A screw-driven carriage raises a scissor lift by pushing on a cross rod between its arms. Please design the link that joins the two.

Take the carriage's pin as the datum. It is 6 mm thick and sits in a fork 16.5 mm wide, whose floor lies 9 mm from the pin's centre and ends 7 mm below it. The lift's screw, 12 mm thick, runs lengthwise over the link, 13.5 mm above the pin, centre to centre. The cross rod is 10 mm thick, 60 mm away, centre to centre. Over the lift's travel the link swings from 18° to 55° below horizontal. With the link at 18° the crawler's deck lies 54 mm below the pin, and an 8 mm shaft crosses 107 mm behind it and 43 mm below. At 55° the link passes through a slot 19 mm wide.

The greatest thrust, with the lift stalled at full height, is 2.6 kN. The joints get wet and can't be greased. We build 100 lifts a year.

Joints that run wet and ungreased call for polymer bushes, so the link has bores of 8 and 12 mm that take bushes with 1 mm walls on the 6 and 10 mm pins.

It is 16 mm wide, which fills the fork with 0.25 mm a side. That width keeps the smaller bush at 2,600 / (6 x 16) = 27 MPa, and the larger one at 16 MPa.

Round the carriage's pin the eye has a radius of 6.5 mm, which clears the fork's floor by 2.5 mm and the screw by 1 mm. At 55° the body swings under the floor's lower edge and clears it by 1.9 mm. Its walls are 2.5 mm thick. Should the lift jam on the way down and the link be pulled as hard, they would bear 2,600 / (2 x 2.5 x 16) = 33 MPa.

Aluminium is ample at these stresses, and one outline milled from plate gives the shape. The body stays solid, up to about 33 mm deep, and runs 24 mm past the cross rod. That is more metal than the thrust needs; the link weighs about 0.1 kg.

CAD program (build123d, mm):

```python
"""Push link."""

import math
from functools import cache
from typing import NamedTuple
from build123d import *

Z = Vector(0, 0, 1)
LEAD_IN = 0.4
DRILL_POINT = 140
LINK_L = 60
LINK_W = 16
LINK_EYE = 6.5
LINK_OUTLINE = [(0, LINK_EYE), (58, 10), (76, 8), (84, -7), (81, -24), (8, -21), (0, -LINK_EYE)]
LINK_BUSHES = (6, 8, LINK_W), (10, 12, LINK_W)


def facing(at, out, toward=None):
    """The place at a point, with its z along out."""
    return Plane(at, x_dir=toward, z_dir=out).location


def figure(points, radius=0.0):
    """A polygon; a third number at a corner is its radius."""
    if sum(a[0] * b[1] - a[1] * b[0] for a, b in zip(points, [*points[1:], points[0]])) < 0:
        points = points[::-1]
    with BuildSketch() as sketch:
        Polygon(*[p[:2] for p in points], align=None)
        for p in points:
            if r := p[2] if len(p) > 2 else radius:
                fillet(sketch.vertices().sort_by_distance((*p[:2], 0))[0], r)
    return sketch.sketch


def section(*points):
    """Half of a round piece, from corners (diameter, z); a third number is that corner's chamfer."""
    outline = []
    for before, p, after in zip([points[-1], *points], points, [*points[1:], points[0]]):
        here = Vector(p[0] / 2, p[1])
        if len(p) > 2:
            outline += [here + (Vector(q[0] / 2, q[1]) - here).normalized() * p[2] for q in (before, after)]
        else:
            outline.append(here)
    return Plane.XZ * figure([(v.X, v.Y) for v in outline])


class Holes(NamedTuple):
    """Like holes: their mouths, the way out of them, and their sizes."""
    at: list
    out: Vector
    kind: str  # drilled, flat (-bottomed), fitted (reamed or bored), smooth (flat, with a fine wall for a seal), tapped, or only a chamfer
    d: float
    depth: float
    through: bool = False
    mouth: float = 0  # diameter of the countersink or lead-in
    seat: tuple = ()  # counterbore: diameter, depth
    pitch: float = 0
    taper: float = 45  # of the mouth, from the axis

    @property
    def mouth_depth(self):
        return (self.mouth - self.d) / 2 / math.tan(math.radians(self.taper))

    @property
    def core(self):
        return min(self.d, round((self.d - self.pitch) * 20) / 20)

    @property
    def drilled_to(self):
        return self.depth + (0 if self.through else 1.5 * self.pitch + 0.1 if self.kind == "tapped" else 0.6 * (self.kind == "fitted" and self.d < 8))


def fitted(at, out, d, depth, through=False):
    return Holes(at, out, "fitted", d, depth, through, d + 2 * LEAD_IN)


def drill(tables):
    """Takes these holes out of the piece that is being built."""
    for h in tables:
        wall = [(h.seat[0], 0), (h.seat[0], -h.seat[1]), (h.d, -h.seat[1])] if h.seat else [(h.mouth, 0), (h.d, -h.mouth_depth)] if h.mouth else [(h.d, 0)]
        wall.append((h.d, -h.depth))
        if h.kind == "tapped" and not h.through:
            wall.append((h.core, -h.depth))
        if h.drilled_to > h.depth:
            wall.append((h.core, -h.drilled_to))
        pointed = not h.through and (h.kind in ("drilled", "tapped") or h.drilled_to > h.depth)
        tip = h.drilled_to + pointed * h.core / 2 / math.tan(math.radians(DRILL_POINT / 2))
        tool = Solid.revolve(section((0, 0), *wall, (0, -tip)).face(), 360, Axis.Z)
        add([facing(p, h.out) * tool for p in h.at], mode=Mode.SUBTRACT)


LINK_HOLES = [fitted([(u, 0, LINK_W)], Z, bush[1], LINK_W, True) for u, bush in zip((0, LINK_L), LINK_BUSHES)]


@cache
def make_push_link():
    with BuildPart() as link:
        with BuildSketch() as outline:
            add(figure([(*p, 4 * (p[0] > 0)) for p in LINK_OUTLINE]))
            Circle(LINK_EYE)
            fillet(outline.vertices().sort_by_distance((0, -LINK_EYE, 0))[0], 8.5)
        extrude(amount=LINK_W)
        drill(LINK_HOLES)
    return link.part


result = make_push_link()
```
